Design the floor and the two ends of the battery tub that hangs under a mobile robot; two upright side sheets close it at x = ±208. Sixty a year. Datum: the robot's middle and the underside of its floor plate, depths downward.

- A battery of 17 kg, 330 wide and 270 long, is centred at y = -47. Its 3 mm mat lies at a depth of 97.
- Stops round the battery need 25 mm of flat floor on each side.
- Openings in the floor plate run from y = -268 to 176. The tub's rim must enclose them and press on 12 mm foam, 3.5 thick when squeezed. A charging socket starts at y = 207.
- From a depth of 55 down, the front forks sweep a radius of 111 about x = ±240, y = -381.
- A plastic skid goes underneath on M4 screws at x = ±187, y = -205 and 110. In the sun it grows 0.7 mm each way at each screw.
- Four oval 27 by 15 grommets go in the front end.
- Spray and stones from below.

One strip of 2 mm S235, bent four times, makes floor and ends without a seam across the bottom. Only the edges along the side sheets need watertight welds, and mild steel welds and bends easily. The tub is powder-coated after welding.

The rim stands at y = -283 and 200, outside the plate's openings and short of the charging socket. A front end that dropped straight from there would have its corners 103 mm from the fork axes, inside the 111 mm sweep. So that end goes straight down only to a depth of 26 and then slopes inward, as does the rear one. Where the sweep begins, the front corner is 119 mm away. The flat floor that remains between the bends is about 382 mm long, enough for the battery and its stops.

The skid's holes are 5.5 mm for M4 screws, which leaves 0.75 mm each way for its growth. The four oval holes are cut in the front slope.

The model, in CadQuery:

```python
"""Belly pan. Z runs up from the ground; the floor plate's underside, from which the brief's depths run down, lies at z = 298."""

import cadquery as cq

CLEAR = {3: 3.4, 4: 4.5, 5: 5.5, 6: 6.6}  # ISO 273, medium


def both(points):
    """The points and their mirror images across x = 0, in order round an outline."""
    return [*points, *((-x, *rest) for x, *rest in reversed(points) if x)]


FLOOR_Z = 298
BEND_R = 3
CLEARANCE, BELLY_X, BELLY_T, SKID_T = 189, 210, 2, 10
BELLY_Z = CLEARANCE + SKID_T
BELLY_GAP = 3.5
BELLY_TOP = FLOOR_Z - BELLY_GAP
BELLY_SECTION = [(-283, BELLY_TOP), (-283, 272), (-241, BELLY_Z), (147, BELLY_Z), (200, 272), (200, BELLY_TOP)]
SKID_SCREWS = both([(187, -205), (187, 110)])
(FRONT_Y0, FRONT_Z0), (FRONT_Y1, FRONT_Z1) = BELLY_SECTION[1:3]
BELLY_FACE = cq.Plane(
    origin=(0, (FRONT_Y0 + FRONT_Y1) / 2, (FRONT_Z0 + FRONT_Z1) / 2),
    xDir=(1, 0, 0),
    normal=(0, FRONT_Z1 - FRONT_Z0, FRONT_Y0 - FRONT_Y1),
)  # z outward
GROMMETS, GROMMET = both([(110, -5), (185, -5)]), (27, 15)

# The cavity's outline starts one thickness higher, so that its inset leaves the top open
raised = [(-283, BELLY_TOP + BELLY_T), *BELLY_SECTION[1:-1], (200, BELLY_TOP + BELLY_T)]
cavity = (
    cq.Workplane("YZ")
    .polyline(raised)
    .close()
    .offset2D(-BELLY_T)
    .extrude(BELLY_X, both=True)
    .edges("|X and (not >Z)")
    .fillet(BEND_R)
)

pan = (
    cq.Workplane("YZ")
    .polyline(BELLY_SECTION)
    .close()
    .extrude(BELLY_X - BELLY_T, both=True)
    .edges("|X and (not >Z)")
    .fillet(BEND_R + BELLY_T)
    .cut(cavity)
)

grommet_slots = cq.Workplane(BELLY_FACE).pushPoints(GROMMETS).slot2D(*GROMMET, 90).extrude(-BELLY_T)
pan = pan.cut(grommet_slots)

# wide, so that the skid can swell in the sun
screw_holes = (
    cq.Workplane("XY", origin=(0, 0, BELLY_Z))
    .pushPoints(SKID_SCREWS)
    .circle(CLEAR[5] / 2)
    .extrude(BELLY_T)
)
pan = pan.cut(screw_holes)

result = pan
```
